Turn an eccentric's rotation into a straight lift for a toy robot's head drive. Axes from the crankshaft: y backward, z up, in mm, at mid stroke.

- The eccentric is 14 across and 3 off the shaft's axis, which may itself sit 0.5 off.
- Walls at y = ±12 can guide. The space between gearbox and crank is 3.2 thick.
- In that space two bolt heads, 5 across, stand at (±8.75, 20).
- The shoulder shaft, 2 across, crosses that space at (0, 55).
- The floor has a slot 19 long below, open down to z = -15.5.
- The lift leaves through a slot in the back wall (y = 12 to 15), open from z = 42.4 to the lid at 56.5. A guard stands at y = 27.
- The push rod is held by 2.2 screws at (18.3, 49.5) and (23.9, 49.5).

A stalled motor pushes with 13 N, which the rod takes off at y = 30.5. Make 20,000 a year.

The part must slide straight, pass two bolt heads and reach out of the back, all in a space 3.2 mm thick. That calls for one flat piece of 3 mm plywood, laser cut.

The slot is 14.3 mm high, so the eccentric has 0.3 mm play. It is 21 mm long for a sweep of 20 mm, which also covers 0.5 mm of offset. The frame round it is 23.7 x 24 mm, with 9 mm corners that let it dip into the floor's slot.

A 6 mm band at z = 31 to 37 is also 23.7 mm wide. Frame and band slide on the walls far apart, which stops tilting. The stem between them is 9 mm wide and passes the bolt heads with 1.7 mm to spare. Above the band, riser and arm start at y = 2, which clears the shoulder shaft by 1 mm.

Stalled, the 7 mm high arm that carries the rod sees 13 x 20.5 = 267 N mm at its root, or 267/24.5 = 11 MPa. The sides are only 1.35 mm thick, the price of fitting between the walls.

Two 1.6 mm pilots in the arm take the rod's screws. They are drilled, as the laser cuts no hole under 2.1 mm.

The model, in CadQuery:

```python
"""Yoke, drawn flat: its x is the brief's y, its y the brief's z."""

import cadquery as cq

PLY = 3  # the sheet is bought sanded to 2.9 to 3.0
PLAY = 0.3  # running play in cut holes and slots
PILOT = 1.6
WALL_Y = 12  # inner faces of the front and back walls
GUARD_Y = (27, 30)
BAR_R = 1.2
ECCENTRIC_D = 14
YOKE_FRAME, YOKE_R, YOKE_STEM, YOKE_GUIDE, YOKE_ARM = 12, 9, 9, (31, 37), (46, 53)  # at mid stroke
YOKE_RISER = (2, 10)
YOKE_SLOT_L = 21  # longer than the eccentric's sweep, wherever the gearmotor sits on its bolts
ROD_TAIL_Y = (15.5, GUARD_Y[0] - PLAY)
ROD_SCREW_Y = (18.3, 23.9)
ROD_SCREW_Z = sum(YOKE_ARM) / 2


def patch(xs, ys, r=0):
    """A rectangular piece of the sheet between two x and two y."""
    w, h = abs(xs[1] - xs[0]), abs(ys[1] - ys[0])
    piece = cq.Workplane("XY").box(w, h, PLY, centered=(True, True, False))
    if r:
        piece = piece.edges("|Z").fillet(r)
    return piece.translate((sum(xs) / 2, sum(ys) / 2, 0))


def about(middle, width):
    return (middle - width / 2, middle + width / 2)


ROD_SCREWS = [(y, ROD_SCREW_Z) for y in ROD_SCREW_Y]

width = 2 * WALL_Y - PLAY
slot = cq.Workplane("XY").slot2D(YOKE_SLOT_L, ECCENTRIC_D + PLAY).extrude(PLY)
pilots = cq.Workplane("XY").pushPoints(ROD_SCREWS).circle(PILOT / 2).extrude(PLY)

result = (
    patch(about(0, width), about(0, 2 * YOKE_FRAME), r=YOKE_R)
    .union(patch(about(0, YOKE_STEM), (0, YOKE_GUIDE[0])))
    .union(patch(about(0, width), YOKE_GUIDE, r=BAR_R))
    .union(patch(YOKE_RISER, (YOKE_GUIDE[1], YOKE_ARM[0])))
    .union(patch((YOKE_RISER[0], ROD_TAIL_Y[1]), YOKE_ARM))
    .cut(slot)
    .cut(pilots)
)
```
